The video antenna of a small aircraft screws on to a socket inside the pod, through a hole in the foam top. Design what holds the socket.

- Two upright plywood frames, 2 mm thick, stand 14.6 mm each side of the centre. Each has a level top, 24 mm long, with a key in its middle, 8 mm long and 3 mm high.
- Foam closes down on the part 3 mm above those tops.
- Socket: SMA, 6.35 mm thread, 11 mm long, with one flat 2.7 mm from its axis. It comes from below, with a 2 mm nut on top. The antenna needs 5 mm of thread.
- The socket must not turn when the antenna is screwed on.
- Load: the 7 g whip at 20 g, 1.4 N acting 55 mm above the part.
- One per aircraft, 5,000 a year.

The socket's thread sets the thickness: 3 mm of plate and 2 mm of nut leave 6 mm of its 11 mm for the antenna. It also equals the height of the frames' keys, so the top is flush and the foam can be glued to it. I laser-cut it from 3 mm plywood.

The whip's 1.4 N at 55 mm gives 77 N·mm. Through the hole the plate keeps 11.8 mm of its 18 mm width, or 17.7 mm³ of section modulus, and sees under 5 MPa.

The hole is 6.65 mm with a flat 2.85 mm from its centre. The flat stops the socket turning, so no spanner is needed underneath, where nobody can reach once the pod is closed.

Two slots of 8.3 × 2.3 mm drop over the frames' keys, and the 36 mm length leaves about 2 mm of wood outside them. The plate also ties the two frames together.

The model, in FreeCAD:

```python
"""Antenna plate. Keyed on to both frames. The flat in its hole keeps the SMA socket from turning."""

import FreeCAD as App
import Part
from FreeCAD import Vector

RIGHT, LEFT = 1, -1
SIDES = (RIGHT, LEFT)
PLY, THICK_PLY, CUT_PLAY = 2, 3, 0.3  # plywood, and the play of its slots
FRAME_Y = 14.6
TAB_L = 8
ANTENNA_PLATE_L = 18
ANTENNA_PLATE_W = 36
SMA_D = 6.35
SMA_FLAT = 2.7

plate = Part.makeBox(ANTENNA_PLATE_L, ANTENNA_PLATE_W, THICK_PLY,
                     Vector(-ANTENNA_PLATE_L / 2, -ANTENNA_PLATE_W / 2, 0))
corners = [e for e in plate.Edges if abs(e.CenterOfMass.z - THICK_PLY / 2) < 1e-6]
plate = plate.makeFillet(2, corners)

hole = Part.makeCylinder((SMA_D + CUT_PLAY) / 2, THICK_PLY)
flat = Part.makeBox(2, SMA_D, THICK_PLY, Vector(SMA_FLAT + CUT_PLAY / 2, -SMA_D / 2, 0))
hole = hole.cut(flat)

slot_l, slot_w = TAB_L + CUT_PLAY, PLY + CUT_PLAY
slots = [Part.makeBox(slot_l, slot_w, THICK_PLY,
                      Vector(-slot_l / 2, side * FRAME_Y - slot_w / 2, 0))
         for side in SIDES]

result = plate.cut([hole] + slots)
Part.show(result)
```
